Two microswitches report the ends of a valve's stroke. We need the plate they hang from, above a moving linkage.

Origin: the rear fixing screw, on the plate's seat; x forward, y toward the wires.
- Fixing: M3 button screws at x 0 and 103, heads 1.65 mm high. The seats at both ends allow x −4.7 to 107.7 and y −7.2 to 19.2; between them the housing is open, also beyond y 19.
- A cover lies 3.5 mm above the seat.
- Switches, underneath: centred at x 39.2 and 82.8, y 4.3. Each has two M2 screws 9.5 mm apart along x, and must shift 1.5 mm either way for setting.
- Their wires run along y 26 from x 26 to 71. Nylon ties 2.5 mm wide must hold them up, off the linkage.

Greased air side, 10 to 60 °C; 300 a year.

Everything lies in one plane, so a flat laser-cut plate does it without a bend. Height decides the thickness: 1.5 mm of sheet plus a 1.65 mm screw head comes to 3.15 mm, under the cover at 3.5 mm. I take 304 stainless, which needs no coating in the grease.

The plate is 112 x 26 mm and bridges the opening from seat to seat. The switch screws pass through slots 5 x 2.2 mm, which give an M2 screw its 1.5 mm either way.

For the wires a wing reaches out to y 27.5 over the open middle. Three slots, 4 x 2 mm and 22 mm apart, leave a 3 mm bridge along its edge, and each tie goes around that bridge with the wires below. The plate is tumbled after cutting, since a sharp edge would cut ties and insulation.

The model, in build123d:

```python
"""Switch bar. The rear fixing screw, the brief's origin, is at x -228.5, y 15 here; the plate's underside is at z 0."""

from build123d import *

FACING = {"+x": (0, 90, 0), "-x": (0, -90, 0), "+y": (-90, 0, 0), "-y": (90, 0, 0), "+z": (0, 0, 0), "-z": (180, 0, 0)}
DOWN = (Align.CENTER, Align.CENTER, Align.MAX)
SIDES = (1, -1)


def at(x, y, z, facing="+z"):
    """A place whose own z axis points the way given."""
    return Location((x, y, z), FACING[facing])


CORNER_R = 3
COVER_R = 3.5
STROKE = 55
YOKE_X = -140
DOG_FLAT = 3
DOG_Y = 5
BAR_X = (-233, -121)
BAR_Y = (8, 34)
BAR_T = 1.5
BAR_Z = 18.5
BAR_SLOT = (5, 2.2)
BAR_SCREWS = [at(x + s * 4.5, 15, BAR_Z) for x, s in zip(BAR_X, SIDES)]
SWITCH_PITCH = 9.5
LEVER_HINGE = Pos(-8.6, 7.6, 0)
LEVER_PRESSED = 3.4
LEVER_L, ROLLER_RISE, ROLLER_R = 16, 3.4, 2.4
ROLLER = (LEVER_HINGE * Rot(0, 0, LEVER_PRESSED) * Pos(LEVER_L, ROLLER_RISE)).position
SWITCH_X = (YOKE_X + DOG_FLAT / 2 - ROLLER.X, YOKE_X - STROKE - DOG_FLAT / 2 + ROLLER.X)  # shut, open
SWITCH_Y = DOG_Y + ROLLER_R + ROLLER.Y
SWITCH_HOLES = [(x + s * SWITCH_PITCH / 2, SWITCH_Y) for x in SWITCH_X for s in SIDES]
LOOM_X = -202
LOOM_Y = 41
TIE_PITCH, TIE_SLOT, TIE_BRIDGE = 22, (4, 2), 3  # for nylon ties 2.5 wide
TIE_X = [LOOM_X + k * TIE_PITCH for k in range(3)]
TIE_SLOTS = [(x, LOOM_Y - (TIE_BRIDGE + TIE_SLOT[1]) / 2) for x in TIE_X]
WING_X, WING_Y = (-208, -141), LOOM_Y + TIE_BRIDGE / 2


def rect(x0, x1, y0, y1, r=0):
    """Corners (x, y, radius) of a rectangle, anticlockwise."""
    (x0, x1), (y0, y1) = sorted((x0, x1)), sorted((y0, y1))
    return [(x0, y0, r), (x1, y0, r), (x1, y1, r), (x0, y1, r)]


BAR = rect(*BAR_X, *BAR_Y, COVER_R)
BAR[3:3] = [(x, y, CORNER_R) for x, s in zip(reversed(WING_X), SIDES) for y in (BAR_Y[1], WING_Y)[::s]]  # wing for the loom


def outline(corners):
    with BuildSketch() as sketch:
        Polygon(*[c[:2] for c in corners], align=None)
        for x, y, r in corners:
            if r:
                fillet(sketch.vertices().sort_by_distance((x, y, 0))[0], r)
    return sketch.sketch


def holes(places, *steps):
    """Sinks steps (diameter, depth) into the part being built, at each place."""
    with Locations(*places):
        for d, depth in steps:
            Cylinder(d / 2, depth, align=DOWN, mode=Mode.SUBTRACT)


with BuildPart() as bar:
    with BuildSketch():
        add(outline(BAR))
        with Locations(*SWITCH_HOLES):
            SlotOverall(*BAR_SLOT, mode=Mode.SUBTRACT)
        with Locations(*TIE_SLOTS):
            SlotOverall(*TIE_SLOT, mode=Mode.SUBTRACT)
    extrude(amount=BAR_T)
    holes(BAR_SCREWS, (3.4, BAR_Z))

result = bar.part
```
